- Two of these carry a stamping die's lower shoe on the press bolster, with a scrap tunnel between them. One design serves both sides: 24 a year.
- Datum: x from the die's centreline, y from the shoe's entry end. The shoe measures 405 × 685 mm.
- M12 screws come down through the shoe at x 184, y 20/233/446/659, and reach 18 mm below it.
- The shoe's clamp slots, 18 mm wide, run 35 mm in from x 202.5 at y 100 and 572.
- A drift must reach the shoe's dowels from below: x 100, y 99/374/590, plus y 169 on one side and 184 on the other.
- The tunnel holds a chute reaching x 60. Vent grooves under the shoe end at x 59.5 and must open into it.
- The strip runs 104 mm above the shoe's underside; the feed line adjusts from 110 to 160 mm above the bolster.
- Worst load: 600 kN, shared evenly by two.
- Lifted by M12 eye bolts, amid oil and metal dust.

The part has to hold up half the die, keep the tunnel open and set the strip's height. It is a C45 plate, milled, drilled, tapped and ground flat.

- **Thickness 30 mm:** the strip then runs at 104 + 30 = 134 mm, near the middle of the feeder's range.
- **Width 140.5 mm:** the inner face stands at x 62, 2 mm clear of the chute, and the vent grooves open 2.5 mm into the tunnel. The outer face is flush with the shoe.
- **Load:** 300,000 N over 140.5 × 685 mm is about 3 N/mm², so plain C45 is enough.
- **Threads:** four M12 threads go right through, so they work from either face.
- **Both sides:** five 6.8 mm drift holes cover both dowel patterns, and the eye-bolt threads lie at mid-thickness. Turned over, the same plate fits the other side.
- **Clamp slots:** they repeat the shoe's, with 1 mm chamfers, so the clamp bolts pass through both.

The part in FreeCAD (millimetres):

```python
"""Parallel."""

import FreeCAD as App
import Part
from FreeCAD import Vector


def pairs(x, ys):
    return [(side * x, y) for y in ys for side in (-1, 1)]


SHOE_W = 405
SHOE_L = 685
EDGE = 1
PARALLEL_T = 30
PARALLEL_IN = 62
SCREW = {4: (0.7, 4.5, 8, 5), 5: (0.8, 5.5, 9.5, 5.5), 6: (1, 6.6, 11, 7), 8: (1.25, 9, 14, 9), 12: (1.75, 13.5, 20, 13)}
CORE = {4: 3.3, 5: 4.2, 6: 5, 8: 6.8, 12: 10.2}
TAP_DEPTH = {4: 12, 5: 13, 6: 12, 8: 18, 12: 24}
SIDE_X = 100
DOWELS = pairs(SIDE_X, (99, 374, 590)) + [(-SIDE_X, 184), (SIDE_X, 169)]
KNOCK_OUT_D = 6.8
PARALLEL_SCREWS = pairs(184, [20 + 213 * i for i in range(4)])
PARALLEL_KNOCK_OUTS = sorted({(abs(x), y) for x, y in DOWELS})
CLAMP_W, CLAMP_DEPTH, CLAMP_YS = 18, 35, (100, 572)  # slots for the M16 bolts of a T-slot 18
CLAMPS = pairs(SHOE_W / 2, CLAMP_YS)
EYE_X = 125


def holes(points, d, z0, z1):
    return [Part.makeCylinder(d / 2, z1 - z0, Vector(x, y, z0)) for x, y in points]


def end_taps(xs, z):
    taps = []
    for y, way in ((0, 1), (SHOE_L, -1)):
        for x in xs:
            at, direction = Vector(x, y, z), Vector(0, way, 0)
            taps.append(Part.makeCylinder(12 / 2, TAP_DEPTH[12], at, direction))
            taps.append(Part.makeCylinder(CORE[12] / 2, TAP_DEPTH[12] + 3 * SCREW[12][0], at, direction))
    return taps


def diamond(at, size, t):
    """A diamond-shaped prism from z = 0 to t."""
    corners = [Vector(at[0] + dx * size, at[1] + dy * size, 0)
               for dx, dy in ((1, 0), (0, 1), (-1, 0), (0, -1), (1, 0))]
    return Part.Face(Part.makePolygon(corners)).extrude(Vector(0, 0, t))


def clamp_slots(places, t):
    """Round-ended slots, chamfered along both rims and down their mouths."""
    slots = []
    r = CLAMP_W / 2
    for x, y in places:
        # Half the cross-section, at the centre of the round end
        centre = Vector(x - CLAMP_DEPTH + r, y, 0)
        outline = [(0, 0), (r + EDGE, 0), (r, EDGE), (r, t - EDGE), (r + EDGE, t), (0, t), (0, 0)]
        half = Part.Face(Part.makePolygon([centre + Vector(0, dy, z) for dy, z in outline]))
        side = half.extrude(Vector(CLAMP_DEPTH, 0, 0))
        round_end = half.revolve(centre, Vector(0, 0, 1), 180)
        slot = round_end.multiFuse([side, side.mirror(centre, Vector(0, 1, 0))])
        slots.append(slot.removeSplitter())
        slots.append(diamond((x, y), r + EDGE, t))
    return slots


def slab(width, ends, t, x=0):
    """A plate with all its edges chamfered."""
    block = Part.makeBox(width, ends[1] - ends[0], t, Vector(x - width / 2, ends[0], 0))
    block = block.makeChamfer(EDGE, [e for e in block.Edges if e.BoundBox.ZLength < EDGE])
    for side, y in pairs(width / 2, ends):
        block = block.cut(diamond((x + side, y), EDGE, t))
    return block


part = slab(SHOE_W / 2 - PARALLEL_IN, (0, SHOE_L), PARALLEL_T, (SHOE_W / 2 + PARALLEL_IN) / 2)
cutters = clamp_slots(CLAMPS[1::2], PARALLEL_T)
cutters += holes(PARALLEL_SCREWS[1::2], 12, 0, PARALLEL_T)
cutters += holes(PARALLEL_KNOCK_OUTS, KNOCK_OUT_D, 0, PARALLEL_T)
cutters += end_taps([EYE_X], PARALLEL_T / 2)
for cutter in cutters:
    part = part.cut(cutter)

result = part.removeSplitter()
Part.show(result)
```
